On top of a serving robot's forearm a steel plate carries a signal socket and air nipples, and beer drips on it. Keep the beer out of the casting below.

Datum: the plate's centre. The plate is 35 × 34 mm with 3 mm corners, and flat underneath. It sits in a milled pocket 36 × 35 mm. In the pocket's floor is a window 20 × 27 mm with 3.5 mm corners, centred at Y−1.5, through which a socket body 19.3 mm wide passes. Four M3 fixings hold the plate down, at X±12.5, Y−9 and Y12. The arm is wiped with household cleaner, never hosed, and the plate comes off for service. 800 arms a year.

Splashes without pressure need only a soft flat seal, so this is NBR sheet, 1 mm thick. It is meant to be squeezed to 0.8 mm, enough to take up a milled floor and a flat plate.

It is laser-cut; at 800 a year a punching die isn't needed. The outline follows the plate, so no rubber shows and the pocket centres both. The opening repeats the 20 × 27 mm window, because the socket body has only 0.35 mm to spare on each side and rubber standing inward would foul it. Squeezed to 0.8 mm, the 7.5 mm wide sides still spread by 1.9 mm; the pocket leaves them only 0.5 mm outward, so they swell inward by up to 1.4 mm and press on the body, so the socket goes in before the fixings are tightened.

The four screw holes are 3.4 mm. They leave just 0.8 mm of rubber toward the window, so against beer from the plate's edge the seal relies on the 3.3 mm outside the holes. Beer that creeps under the fixings' heads comes down inside that band, and the two tapped holes at X12.5 run through into the hollow casting; beer under the socket's flange or the nipples misses the gasket altogether, as does beer that runs through the socket past its contacts, which aren't sealed. So the gasket alone doesn't keep the casting dry: the socket's flange, the nipples and the heads of all four fixings are bedded in neutral-cure silicone, afresh whenever they are undone, and the socket's whole back is covered with it, round the contacts. It then cures for a day before the arm serves beer. The silicone is laid on at fitting, so the model below is the gasket alone, unsqueezed. The narrowest side, between window and edge, is 2 mm wide. The thin bridges can tear when the plate is lifted, and then the gasket is renewed.

CAD program (FreeCAD, mm):

```python
"""User gasket.

It stops beer from the plate's edge; fixings, nipples and socket are sealed with neutral-cure silicone at fitting.
"""

import FreeCAD as App
import Part
from FreeCAD import Vector

CLEAR = {2.5: 2.9, 3: 3.4, 4: 4.5, 5: 5.5, 8: 9}
USER_PLATE = (35, 34)
USER_SIGNAL_Y = -9
USER_SCREW_Y = 12
USER_WINDOW = (20, 27)
USER_WINDOW_Y = -1.5
GASKET_T = 1
DSUB_BOLTS = 25
USER_BOLTS = [(s * DSUB_BOLTS / 2, y) for y in (USER_SIGNAL_Y, USER_SCREW_Y) for s in (-1, 1)]


def rounded_box(width, depth, height, radius, y=0):
    box = Part.makeBox(width, depth, height, Vector(-width / 2, y - depth / 2, 0))
    uprights = [e for e in box.Edges if abs(e.CenterOfMass.z - height / 2) < 1e-6]
    return box.makeFillet(radius, uprights)


def make_user_gasket():
    plate = rounded_box(*USER_PLATE, GASKET_T, 3)
    window = rounded_box(*USER_WINDOW, GASKET_T, 3.5, USER_WINDOW_Y)
    holes = [Part.makeCylinder(CLEAR[3] / 2, GASKET_T, Vector(x, y, 0)) for x, y in USER_BOLTS]
    return plate.cut([window] + holes)


result = make_user_gasket()
Part.show(result)
```
